This plate closes the right side of a robot's shoulder and ties the shoulder reducer's output to the turret. Datum: the shoulder axis; depths count outward from the turret's middle plane; angles run from forward, upward.

- Cheek face at 76, its outline 87 mm in radius round the axis at the top. Below the axis it runs down to a step 98 mm under it, where it reaches from 97 mm behind the axis to 42 mm ahead. M6 threads on radius 79 at −28, 15, 62, 118 and 172°, and at (22, −86) and (−87, −84). Two 8 mm dowels, 8 mm proud, at (0, ±77).
- Reducer output: 90 mm in diameter, face at 95, nine M8 on a 70 mm circle from 10°, grease ports at (0, 0) and (0, −20). Behind it the reducer's case, 112 mm in diameter, turns with the arm and reaches out to depth 90.5.
- A stop's foot fills radius 68 to 90 from −156 to −100°, out to depth 92.
- Outside, a 108 mm cap on four M3, 97 mm circle, from 45°.

Peak torque is 400 N m. Powder dust. 300 a year.

All the shoulder's torque crosses this plate, from the nine M8 to the dowels. They are 154 mm apart, so each takes 400 / 0.154 = 2.6 kN. On 8 × 8 mm of aluminium that is 41 MPa. One dowel has a round hole and the other a slot along their common line, so the plate fits without straining.

It is a dished shell over the stop and its screws, with a heavy boss in the middle. Sand-cast A356 gives that shape for the price of a pattern. The walls are 6 mm, 5.3 mm at the bottom edge, and as little as 2 mm beside the M6 heads.

The boss is bored from both sides. A recess 3 mm deep centres the reducer's output. An 86 mm pocket outside sinks the M8 heads and leaves an 8 mm floor under them. Two 12 mm holes reach the grease ports.

The M6 heads sit in 14 mm scallops that open at the plate's edge, on 8 mm of metal, where a driver reaches them from the side face.

The part in CadQuery (millimetres):

```python
"""Turret side plate.

x forward, y left, z up. The origin is in the turret's middle plane, 30 behind the shoulder axis and 390 below it; the plate lies toward minus y.
"""

from math import cos, hypot, radians, sin, tan
import cadquery as cq

PITCH = {3: 0.5, 4: 0.7, 5: 0.8, 6: 1, 8: 1.25, 10: 1.5, 12: 1.75}
CLEARANCE = {3: 3.4, 4: 4.5, 5: 5.5, 6: 6.6, 8: 9, 12: 13}
PIN_FIT = 0.02


def polar(r, angle):
    return r * cos(radians(angle)), r * sin(radians(angle))


def circle_of(count, d, first=0):
    return [polar(d / 2, first + 360 * k / count) for k in range(count)]


SHOULDER_X = 30
SHOULDER_Z = 390
DRAFT = 1.5
TURRET_ROWS = (
    (214, -111, 111, 111, 24, 24, 1, 1), (244, -110, 109, 110, 24, 24, 1, 1), (254, -106, 101, 109, 24, 24, 0.9, 0.9),
    (262, -93, 90, 108, 24, 26, 0.7, 0.7), (271, -80, 80, 107, 24, 28, 0.45, 0.45), (284, -73, 75, 106, 24, 30, 0.2, 0.2),
    (300, -70, 77, 106, 24, 30, 0.1, 0.1), (324, -68, 91, 107, 25, 30, 0.08, 0.08), (350, -64, 109, 108, 26, 30, 0.08, 0.08),
    (372, -61, 118, 108, 27, 30, 0.08, 0.08), (390, -60, 120, 108, 27, 30, 0.08, 0.08))
TURRET_WALL = 6
J2_OUTPUT_D = 90
SIDE_Y, SIDE_FROM = 76, 292  # depth of the cheek's face, and height of the step at its foot
J2_OUT_Y = 95
J2_DOWELS = [(0, -77), (0, 77)]
DOWEL_D, DOWEL_OUT = 8, 8
CROWN_ANGLES = (-28, 15, 62, 118, 172)
TURRET_SIDE = [*(polar(79, a) for a in CROWN_ANGLES), (22, -86), (-87, -84)]
TURRET_SIDE_SIZE = 6
SIDE_SPOT = 14
J2_OUT = circle_of(9, 70, 10)
J2_OUT_SIZE = 8
GRIP = 8  # from the heads of the plate and carrier screws to the joint face
J2_CAP_Y = 112
CAP_T = 2
J2_CAP = circle_of(4, 97, 45)
J2_CAP_SIZE, J2_CAP_LENGTH = 3, 8
J2_GREASE = [(0, 0), (0, -20)]  # outlet and inlet
GREASE_WAY = 12


def right(out):
    """A workplane on the shoulder axis, facing minus y."""
    return cq.Workplane("XZ", origin=(SHOULDER_X, -out, SHOULDER_Z))


def turn(outline):
    """Revolves an outline of (radius, y) about the shoulder axis."""
    return (
        cq.Workplane("XY", origin=(SHOULDER_X, 0, SHOULDER_Z))
        .polyline(outline).close()
        .revolve(360, (0, 0, 0), (0, 1, 0))
    )


def rod(out, d, depth, points):
    """Cylinders that reach from the plane down."""
    return right(out).pushPoints(points).circle(d / 2).extrude(-depth)


def seat(y, d, depth, side, lead=0.5):
    """A round recess below its face, with a lead-in; the face looks toward side."""
    r = d / 2
    outline = [(0, -depth), (r, -depth), (r, -lead), (r + lead + 0.2, 0.2), (0, 0.2)]
    return turn([(u, y + side * v) for u, v in outline])


def quadrant(half, wide, r, oval):
    """Control points of a quarter section, from the parting line to the middle of the side: a drafted, rounded box blended with an ellipse."""
    flank = wide - 1.15 * r
    edge = half - tan(radians(DRAFT)) * flank
    box = [(half, 0), ((5 * half + edge) / 6, flank / 6), ((half + edge) / 2, flank / 2), (edge, flank),
           (edge - 0.02 * r, wide - 0.42 * r), (edge - 0.42 * r, wide), (edge - 1.15 * r, wide), (0, wide)]
    grow = 3 / (2 + cos(radians(15)))
    ellipse = [(half, 0), (half, wide * radians(5)), *((half * u, wide * v) for u, v in (polar(grow, a) for a in range(15, 91, 15)))]
    return [(u + oval * (p - u), v + oval * (q - v)) for (u, v), (p, q) in zip(box, ellipse)]


def half_section(row, side, start=0, end=12):
    """A uniform cubic spline over its control points, from knot start to knot end (0, 6 or 12)."""
    station, low, high, wide, r_left, r_right, oval_low, oval_high = row
    mid, half, r = (low + high) / 2, (high - low) / 2, r_left if side > 0 else r_right
    outline = [(mid + u, v) for u, v in quadrant(half, wide, r, oval_high)] + [(mid - u, v) for u, v in quadrant(half, wide, r, oval_low)[-2::-1]]
    p = [cq.Vector(u, side * v, station) for u, v in outline[::side]]
    knots = [
        p[0],
        (p[1] * 3 + p[2] * 7 + p[3] * 2) * (1 / 12),
        *((p[k] + p[k + 1] * 4 + p[k + 2]) * (1 / 6) for k in range(2, 11)),
        (p[11] * 2 + p[12] * 7 + p[13] * 3) * (1 / 12),
        p[14],
    ]
    slopes = {0: (p[1] - p[0]) * 3, 6: (p[8] - p[6]) * 0.5, 12: (p[14] - p[13]) * 3}
    return cq.Edge.makeSpline(
        knots[start:end + 1],
        tangents=[slopes[start], slopes[end]],
        parameters=[float(k) for k in range(start, end + 1)],
        scale=False,
    )


def even(rows, count=20):
    """Rows at even steps, on curves that pass through the given ones and never overshoot them."""
    steps = [hypot(b[0] - a[0], max(abs(v - u) for u, v in zip(a[1:4], b[1:4]))) for a, b in zip(rows, rows[1:])]
    rates = [[(v - u) / h for u, v in zip(a, b)] for a, b, h in zip(rows, rows[1:], steps)]
    slopes = [rates[0], *([2 * p * q / (p + q) if p * q > 0 else 0 for p, q in zip(a, b)] for a, b in zip(rates, rates[1:])), [1] + [0] * 7]
    out = []
    for i in range(count):
        s, k = i * sum(steps) / (count - 1), 0
        while k < len(steps) - 1 and s > steps[k]:
            s, k = s - steps[k], k + 1
        t, h = s / steps[k], steps[k]
        out.append([(1 + 2 * t) * (1 - t) ** 2 * a + t * (1 - t) ** 2 * h * p + t * t * (3 - 2 * t) * b + t * t * (t - 1) * h * q
                    for a, b, p, q in zip(rows[k], rows[k + 1], slopes[k], slopes[k + 1])])
    return out


def inset(rows, wall):
    """The rows of the room inside a wall."""
    out = []
    for k, row in enumerate(rows):
        a, b = rows[max(k - 1, 0)], rows[min(k + 1, len(rows) - 1)]
        low, high, wide = (wall if row is rows[-1] else wall * hypot(1, (b[i] - a[i]) / (b[0] - a[0])) for i in (1, 2, 3))
        out.append((row[0], row[1] + low, row[2] - high, row[3] - wide, row[4] - wall, row[5] - wall, *row[6:]))
    return out


def body(rows):
    """A smooth solid through the rows; a barrel about y closes its last end."""
    loft = cq.Solid.makeLoft([cq.Wire.assembleEdges([half_section(row, 1), half_section(row, -1)]) for row in even(rows)])
    station, mid = rows[-1][0], (rows[-1][1] + rows[-1][2]) / 2
    a, b = half_section(rows[-1], 1, 0, 6), half_section(rows[-1], -1, 6, 12)
    section = cq.Wire.assembleEdges([b, a, cq.Edge.makeLine(a.endPoint(), b.startPoint())])
    barrel = cq.Solid.revolve(cq.Face.makeFromWires(section), 180, cq.Vector(mid, 0, station), cq.Vector(mid, -1, station))
    return cq.Workplane(obj=loft).union(cq.Workplane(obj=barrel))


def side_space(y, start, lean):
    """All that lies to the right of a side face and beyond its step, which leans for draft."""
    return (
        cq.Workplane("YZ", origin=(-200, 0, 0))
        .polyline([(-y, start), (-y, 600), (-y - 60, 600), (-y - 60, start + lean)]).close()
        .extrude(400)
    )


def posts(out, points, d, depth):
    """Drafted bosses standing in a cover's room."""
    return right(out).pushPoints(points).circle(d / 2).extrude(depth, taper=-2)


skin = (
    body(TURRET_ROWS)
    .intersect(side_space(SIDE_Y, SIDE_FROM + 1, 2))
    .union(turn([(0, 12 - J2_CAP_Y), (58, 12 - J2_CAP_Y), (55, -J2_CAP_Y), (0, -J2_CAP_Y)]))
)
room = (
    body(inset(TURRET_ROWS, TURRET_WALL))
    .intersect(side_space(SIDE_Y - 6, SIDE_FROM + 6, 3))
    .cut(posts(SIDE_Y - 7, TURRET_SIDE + J2_DOWELS, 20, 45))
    .cut(posts(J2_OUT_Y - 3, [(0, 0)], 106, 30))
)
part = skin.cut(room)

part = part.cut(seat(-J2_OUT_Y + 3, J2_OUTPUT_D, 3, 1))
part = part.cut(seat(-J2_CAP_Y, 86, J2_CAP_Y - J2_OUT_Y - 8, -1))

# Seats for the heads, each open toward its angle
run = 2.5 * SIDE_SPOT
for (u, v), angle in zip(TURRET_SIDE, (*CROWN_ANGLES, -90, 180)):
    du, dv = polar((run - SIDE_SPOT) / 2, angle)
    part = part.cut(
        right(SIDE_Y + GRIP).pushPoints([(u + du, v + dv)]).slot2D(run, SIDE_SPOT, angle).extrude(25 + 0.2)
    )

part = part.cut(rod(SIDE_Y + GRIP, CLEARANCE[TURRET_SIDE_SIZE], GRIP, TURRET_SIDE))
part = part.cut(rod(J2_OUT_Y + GRIP, CLEARANCE[J2_OUT_SIZE], GRIP, J2_OUT))
part = part.cut(rod(J2_OUT_Y + GRIP, GREASE_WAY, GRIP, J2_GREASE))

# Depth of the thread and of the drilled hole under the joint face
thread = J2_CAP_LENGTH - CAP_T + 1.5 * PITCH[J2_CAP_SIZE]
hole = thread + 1.5 * PITCH[J2_CAP_SIZE] + 0.1
part = part.cut(rod(J2_CAP_Y, J2_CAP_SIZE, thread, J2_CAP))
part = part.cut(rod(J2_CAP_Y, J2_CAP_SIZE - PITCH[J2_CAP_SIZE], hole, J2_CAP))

# The plate sits on the first dowel with a round hole, and on the second with a slot
first, second = J2_DOWELS
part = part.cut(right(SIDE_Y).pushPoints([first]).circle((DOWEL_D + PIN_FIT) / 2).extrude(DOWEL_OUT + 1))
part = part.cut(right(SIDE_Y).pushPoints([first]).circle((DOWEL_D - 0.2) / 2).extrude(DOWEL_OUT + 1.6))
part = part.cut(right(SIDE_Y).pushPoints([second]).slot2D(1 + DOWEL_D + PIN_FIT, DOWEL_D + PIN_FIT, 90).extrude(DOWEL_OUT + 1))

result = part
```
